With a 19 mm spanner, the one that also fits the drawbar, the user turns this shaft to move a milling machine's ram 356 mm in or out. From the machine's middle plane, it works a rack of module 2, 20 mm wide and centred there, whose pitch line lies 18 above the shaft's axis; the turret, from whose right side it is fitted, offers a 16 bore from 40 to 12 left of the plane, then a 42 bore that ends at an outside face 148 to the right, and an M6 screw at 136, its point 18.2 from the axis, has to keep the shaft in. Below the shaft, 33 from its axis, the turret's round foot stands out further, to 167. At most 100 N on a 250 mm spanner give 25 N m, and 300 are made a year.

A pitch radius of 18 and module 2 give 18 teeth, so a turn moves the ram 113 mm and the whole travel takes just over three. The 25 N m make 1,390 N at the rack, which bend a tooth with 1,390 / (20 x 2 x 0.308) = 113 N/mm2. Unhardened C45 stands that in a gear used only for setting up. Shaft and gear are one piece, turned and hobbed. The teeth are 40 across their tips and pass through the 42 bore, so everything goes in from the right. A 15.95 journal supports the shaft just beyond the teeth, and a 41.9 journal from 105 to 148 fills the outer bore. Between them the shaft is only 28. A groove 6.2 wide and 36 across its floor takes the M6 screw's point with 0.2 to spare, so the shaft turns but can't slide out. The hexagon, 19 across flats, starts 10 outside the turret's face and ends at 176. Only its outer 9 lie beyond the turret's foot, so a spanner pushed right on can't pass below the shaft: the user swings it over the top, and sets it anew for each stroke.

CAD program (build123d, mm):

```python
"""Ram pinion."""

import math
from build123d import *

X, Y, Z = Vector(1, 0, 0), Vector(0, 1, 0), Vector(0, 0, 1)
FLOOR = Location()
RUN = 0.05  # play of a running fit, off the shaft
ADD = Mode.ADD
AXES = {"X": X, "Y": Y, "Z": Z}


def polar(r, angle):
    return r * math.cos(math.radians(angle)), r * math.sin(math.radians(angle))


def way_of(place):
    return Plane(place).z_dir


def square_to(axis, w):
    return {"X": Plane.YZ.offset(w), "Y": Plane.XZ.offset(-w), "Z": Plane.XY.offset(w)}[axis]


def outline(points, plane=Plane.XY):
    """A closed sketch through corners (u, v) or (u, v, radius)."""
    with BuildSketch(plane) as sketch:
        Polygon(*[p[:2] for p in points], align=None)
        for u, v, radius in (p for p in points if len(p) > 2 and p[2]):
            fillet(sketch.vertices().sort_by_distance((u, v, 0))[0], radius)
    return sketch.sketch


def prism(axis, points, start, end, mode=ADD):
    extrude(outline(points, square_to(axis, start)), end - start, dir=AXES[axis], mode=mode)


def turned(points, place=FLOOR, mode=ADD):
    """A profile of (radius, z) revolved about the z of a place."""
    plane = Plane(place * Plane.XZ.location)
    revolve(outline(points, plane), Axis(place.position, way_of(place)), mode=mode)


def stepped(start, *steps, hole=0):
    """A shaft or sleeve along z from start; each step is (diameter, z at which it ends)."""
    points, z = [(hole / 2, start)], start
    for d, end in steps:
        points, z = points + [(d / 2, z), (d / 2, end)], end
    turned(points + [(hole / 2, z)])


def hexagon(flats, start, end, mode=ADD):
    prism("Z", [polar(flats / math.sqrt(3), 60 * k) for k in range(6)], start, end, mode)


PRESSURE = math.radians(20)


def flank(module, teeth, backlash):
    """(radius, half angle of the tooth) at the root, and at the start, middle and tip of the involute."""
    pitch = module * teeth / 2
    base, root, tip = pitch * math.cos(PRESSURE), pitch - 1.25 * module, pitch + module

    def half(r):
        roll = math.acos(min(base / r, 1))
        return math.degrees((math.pi * module / 2 - backlash) / (2 * pitch) + math.tan(PRESSURE) - PRESSURE - math.tan(roll) + roll)

    start = max(base, root + 0.2 * module)
    return [(r, half(r)) for r in (root, start, (start + tip) / 2, tip)]


def toothed(side, teeth, plane, turn=0, other=None):
    """other is the counter-clockwise side of a tooth, if the two differ."""
    edges = []
    for k in range(teeth):
        middle = turn + 360 * k / teeth
        up, down = [polar(r, middle - a) for r, a in side], [polar(r, middle + a) for r, a in reversed(other or side)]
        onward = polar(side[0][0], middle + 360 / teeth - side[0][1])
        edges += [Edge.make_line(*up[:2]), Edge.make_three_point_arc(*up[1:]), Edge.make_line(up[3], down[0]),
                  Edge.make_three_point_arc(*down[:3]), Edge.make_line(*down[2:]), Edge.make_line(down[3], onward)]
    return plane * Face(Wire(edges))


def spur(module, teeth, start, end, turn=0):
    extrude(toothed(flank(module, teeth, 0.05 * module), teeth, Plane.XY.offset(start), turn), end - start, dir=Z)


RACK_MODULE = 2
RAM_PINION_TEETH = 18
RACK_W = 20
RAM_PINION_BOSS, RAM_PINION_GROOVE = 148, 136

with BuildPart() as pinion:
    spur(RACK_MODULE, RAM_PINION_TEETH, -RACK_W / 2, RACK_W / 2)
    stepped(-36, (16 - RUN, 0), (28, 105), (42 - 2 * RUN, RAM_PINION_GROOVE - 3.1), (36, RAM_PINION_GROOVE + 3.1), (42 - 2 * RUN, RAM_PINION_BOSS), (26, 158))
    hexagon(19, 158, 176)

result = pinion.part
```
